Design the hood over a robot's 140 mm roller brush. It keeps spray in and carries the front splash strip. Datum: the roller's axis.

- **Support:** a slotted profile behind the brush, its top face 16 mm up and 109 to 129 mm back. Two end plates and a middle rib, at ±601 and 0 mm across, will follow your shape.
- **Inside:** a 20 mm spray tube, 84 mm ahead and 42 mm up, and a hose that crosses the roller with its top at 90 mm.
- **Behind, on the left:** a 60 mm gearmotor from 462 mm across, its axis 131 mm back and 49 mm up, its 8 mm mounting plate from 566 mm, and its belt at 576 to 595 mm, need openings. A cover with its top at 83 mm and a belt guard go over them.
- **Water inlet:** a G1/4 bulkhead in the rear wall, 50 mm right of the middle and 15 mm above the profile.

The head tips 3.5° forward about a pivot 212 mm back and 10 mm up, itself 80 mm above the glass. The front edge must then clear a step of 40 mm on the glass. Stay within 120 mm above and ahead of the axis. 300 a year; weight matters.

At 300 a year, one bent sheet 1,215 mm wide avoids a large mould. I use 5052, which bends without cracking and resists water, powder coated. At 1.2 mm thick and about 400 mm developed length it weighs 1.6 kg; 1.5 mm would add 0.4 kg at the far end of the head. Four bends stiffen it, and plates and rib support it at three places.

From the profile the section runs forward as a foot, up a rear wall, 147 mm across the top, down a 45° facet and 55 mm down the front. The top is 104 mm above the axis, so the hose passes beneath. The front edge lies 8 mm below the axis and still clears the glass by over 42 mm when tipped.

The rear left corner is cut away for gearmotor and belt. Nine holes in the foot take screws into the profile's slot, and three in the front hold the splash strip.

The model, in CadQuery:

```python
"""Hood. The origin lies on the glass under the robot's middle: -y is forward, +x left, and the roller's axis is at y = -529, z = 70."""

import math
import cadquery as cq

ENDS = (-1, 1)  # right and left of the water inlet
CLEAR = {3: 3.4, 4: 4.5, 5: 5.5, 6: 6.6, 8: 9}
BAR_W = 20
BAR_H = 40
HEAD_W, HEAD_H = 1215, 174
HOOD_REAR, HOOD_CREASE, HOOD_FRONT, HOOD_LOW = -432, -579, -636, 62
HOOD_T = 1.2
HOOD_KNEE = HEAD_H - (HOOD_CREASE - HOOD_FRONT)
TOP_SCREW_Y, FRONT_SCREW_XS, FRONT_SCREW_Z = -567, (-588, 0, 588), 75
SPINE_Y = -410
SPINE_Z = 66
SPINE_REAR = SPINE_Y + BAR_W / 2
SPINE_TOP = SPINE_Z + BAR_H / 2
PLATE_T = 8
END_X = 597
DRIVE_X = 566
FLANGE_SCREWS, CLIP_SCREWS = (-570, -430, -290, -150), (90, 255, 420)
CASE_X = 458
CASE_TOP = 153
INLET_X = -50
INLET_Z = 101
INLET_SCREWS = [INLET_X + e * 18 for e in ENDS]

IN_REAR = HOOD_REAR - HOOD_T
TOP_SCREW_XS, HOOD_FOOT = (-END_X - PLATE_T / 2, 0, END_X + PLATE_T / 2), SPINE_TOP + HOOD_T


def along_x(corners):
    """Picks the edges that run through the corners (y, z) of the section."""
    return lambda e: any(math.hypot(e.Center().y - y, e.Center().z - z) < 0.01 for y, z in corners)


def make_hood():
    # the two faces of the bent sheet, from the foot to the front's lower edge
    crease = HOOD_T * math.tan(math.radians(45 / 2))
    outside = [
        (SPINE_REAR - 1, HOOD_FOOT),
        (HOOD_REAR, HOOD_FOOT),
        (HOOD_REAR, HEAD_H),
        (HOOD_CREASE, HEAD_H),
        (HOOD_FRONT, HOOD_KNEE),
        (HOOD_FRONT, HOOD_LOW),
    ]
    inside = [
        (SPINE_REAR - 1, SPINE_TOP),
        (IN_REAR, SPINE_TOP),
        (IN_REAR, HEAD_H - HOOD_T),
        (HOOD_CREASE + crease, HEAD_H - HOOD_T),
        (HOOD_FRONT + HOOD_T, HOOD_KNEE - crease),
        (HOOD_FRONT + HOOD_T, HOOD_LOW),
    ]
    hood = (
        cq.Workplane("YZ")
        .polyline(outside + inside[::-1])
        .close()
        .extrude(HEAD_W / 2, both=True)
        .edges("|X")
        .filter(along_x([inside[1], *outside[2:5]]))
        .fillet(2 * HOOD_T)
        .edges("|X")
        .filter(along_x([outside[1], *inside[2:5]]))
        .fillet(HOOD_T)
    )

    # room for motor and belt
    room = (
        cq.Workplane("XZ", origin=(0, SPINE_REAR, 0))
        .polyline([
            (CASE_X - 8, 0),
            (HEAD_W, 0),
            (HEAD_W, CASE_TOP + 1),
            (DRIVE_X - 1, CASE_TOP + 1),
            (DRIVE_X - 1, SPINE_TOP + 5),
            (CASE_X - 8, SPINE_TOP + 5),
        ])
        .close()
        .extrude(SPINE_REAR - IN_REAR + 1)
        .edges("|Y and (not (>X or <Z))")
        .fillet(2)
    )

    # screw holes in the top, the front and the foot, then the water inlet
    return (
        hood.cut(room)
        .copyWorkplane(cq.Workplane("XY", origin=(0, 0, HEAD_H)))
        .pushPoints([(x, TOP_SCREW_Y) for x in TOP_SCREW_XS])
        .hole(CLEAR[4], 2 * HOOD_T)
        .copyWorkplane(cq.Workplane("XZ", origin=(0, HOOD_FRONT, 0)))
        .pushPoints([(x, FRONT_SCREW_Z) for x in FRONT_SCREW_XS])
        .hole(CLEAR[4], 2 * HOOD_T)
        .copyWorkplane(cq.Workplane("XY", origin=(0, 0, HOOD_FOOT)))
        .pushPoints([(x, SPINE_Y) for x in (*FLANGE_SCREWS, *CLIP_SCREWS, *INLET_SCREWS)])
        .hole(CLEAR[5], 2 * HOOD_T)
        .copyWorkplane(cq.Workplane("ZX", origin=(0, HOOD_REAR, 0)))
        .pushPoints([(INLET_Z, INLET_X)])
        .hole(13.5, 2 * HOOD_T)
    )


result = make_hood()
```
